This shaft carries a robot's screen head and turns it ±45°, while four leads of 3 to 5 mm pass up its middle. With heights from the top face of the upper bearing, it runs in two 25 × 37 × 7 mm bearings, at -7 to 0 and -46 to -39, with a 32 mm spacer between their inner rings, held by an M25 × 1.5 lock nut below. Above come a belt pulley of 28 mm bore up to 22, and a 3 mm stop flag with a 36 mm seat and a driving flat 13 mm behind the axis. From 125 to 153 a tilt joint with a 30 mm bore is locked by two set screws from behind. Between flag and joint, covers of 40 mm bore need M3 threads at the back, at 34 and 115. A 50 N push acts 339 mm up, or 150 N presses down 106 mm before the axis. Build rate: 120 a year.

Everything but the tilt joint and the covers goes on from below, so the diameters grow upward: 25 mm for nut and bearings, 28 for the pulley, 36 for the flag, 40 for the covers. The 28 mm shoulder rests on the upper inner ring, and the nut clamps the stack from beneath. At the top a 30 mm spigot enters the joint.

- **Bore:** 18 mm, which passes the leads and lets them twist. Both ends are countersunk to spare them.
- **Strength:** the push gives 50 × 0.339 = 17 N m. The 25/18 mm journal has a modulus of 1,120 mm³, so it sees 15 MPa. Aluminium is ample.
- **Flats:** one along pulley and flag seats both the pulley's set screw and the flag; one on the spigot takes the joint's two screws.
- **Making:** turned from hollow 6061 bar. Then the flats are milled, and the two M3 threads are tapped in a jig.

The model, in CadQuery:

```python
"""Neck post. Hollow pan shaft: M25 x 1.5 for the lock nut, a sliding journal (h6) on which the inner rings are clamped, seats for pulley and flag with one flat, and the tilt joint's spigot. z = 0 is its lower end, 56 mm below the upper bearing's top face; the heights among the constants count from the floor."""

import cadquery as cq

LEAD_IN = 0.5
SLIP = 0.02
TOP_Z = 914
TOP_T = 6
TOP_TOP = TOP_Z + TOP_T
PAN_BEARING = (25, 37, 7)
HOUSING_LOW = 880
FLANGE_T = 6
HOUSING_TOP = TOP_TOP + FLANGE_T
POST_LOW = 870
POST_BORE = 18
POST_BODY = 40
POST_SEAT = 28
POST_FLAT = 12.8
POST_SPIGOT = 30
POST_RELIEF = 22.6
FLAG_Z = 948
FLAG_T = 3
FLAG_SEAT = 36
SLEEVE_LOW = FLAG_Z + FLAG_T
SLEEVE_SCREW_Z = 960
TILT_Z = 1065
HOOD_SCREW_Z = 1041
BARREL_FLAT = 14
SPIGOT_FLAT = 14


def slab(xs, ys, zs):
    """A box between two values of x, of y and of z."""
    size = [b - a for a, b in (xs, ys, zs)]
    return cq.Workplane("XY", origin=(xs[0], ys[0], zs[0])).box(*size, centered=False)


def turned_profile(*steps):
    """The outline (radius, height) of a shaft from its steps (diameter, from, to), with a lead-in at both ends."""
    points = [(d / 2, z) for d, low, top in steps for z in (low, top)]
    (r0, z0), (r1, z1) = points[0], points[-1]
    return [(r0 - LEAD_IN, z0), (r0, z0 + LEAD_IN), *points[1:-1], (r1, z1 - LEAD_IN), (r1 - LEAD_IN, z1)]


def shaft(profile, hollow, sink):
    """The half section inside a turned outline, its bore countersunk at 90 degrees to a depth of sink at both ends."""
    r, low, top = hollow / 2, profile[0][1], profile[-1][1]
    return [(r, low + sink), (r + sink, low), *profile, (r + sink, top), (r, top - sink)]


NECK_L = TILT_Z + BARREL_FLAT - 0.5 - POST_LOW
NECK_THREAD, NECK_RELIEF, NECK_SEAT, NECK_FLAG, NECK_BODY, NECK_SPIGOT, NECK_SCREW = (z - POST_LOW for z in (HOUSING_LOW - 2, HOUSING_LOW + 1, HOUSING_TOP, FLAG_Z, SLEEVE_LOW, TILT_Z - BARREL_FLAT, SLEEVE_SCREW_Z))
NECK_PROFILE = turned_profile((PAN_BEARING[0] - SLIP / 2, 0, NECK_THREAD), (POST_RELIEF, NECK_THREAD, NECK_RELIEF), (PAN_BEARING[0] - SLIP / 2, NECK_RELIEF, NECK_SEAT),
                              (POST_SEAT - 0.04, NECK_SEAT, NECK_FLAG), (FLAG_SEAT - 0.3, NECK_FLAG, NECK_BODY), (POST_BODY, NECK_BODY, NECK_SPIGOT), (POST_SPIGOT - 0.04, NECK_SPIGOT, NECK_L))

screw_holes = (
    cq.Workplane("XZ")
    .pushPoints([(0, NECK_SCREW), (0, HOOD_SCREW_Z - POST_LOW)])
    .circle(3 / 2)
    .extrude(-POST_BODY / 2)
)

result = (
    cq.Workplane("XZ")
    .polyline(shaft(NECK_PROFILE, POST_BORE, 2 * LEAD_IN))
    .close()
    .revolve(360, (0, 0, 0), (0, 1, 0))
    .cut(slab((-POST_BODY, POST_BODY), (POST_FLAT, POST_BODY), (NECK_SEAT, NECK_BODY)))
    .cut(slab((-POST_BODY, POST_BODY), (SPIGOT_FLAT, POST_BODY), (NECK_SPIGOT, NECK_L)))
    .cut(screw_holes)
)
```
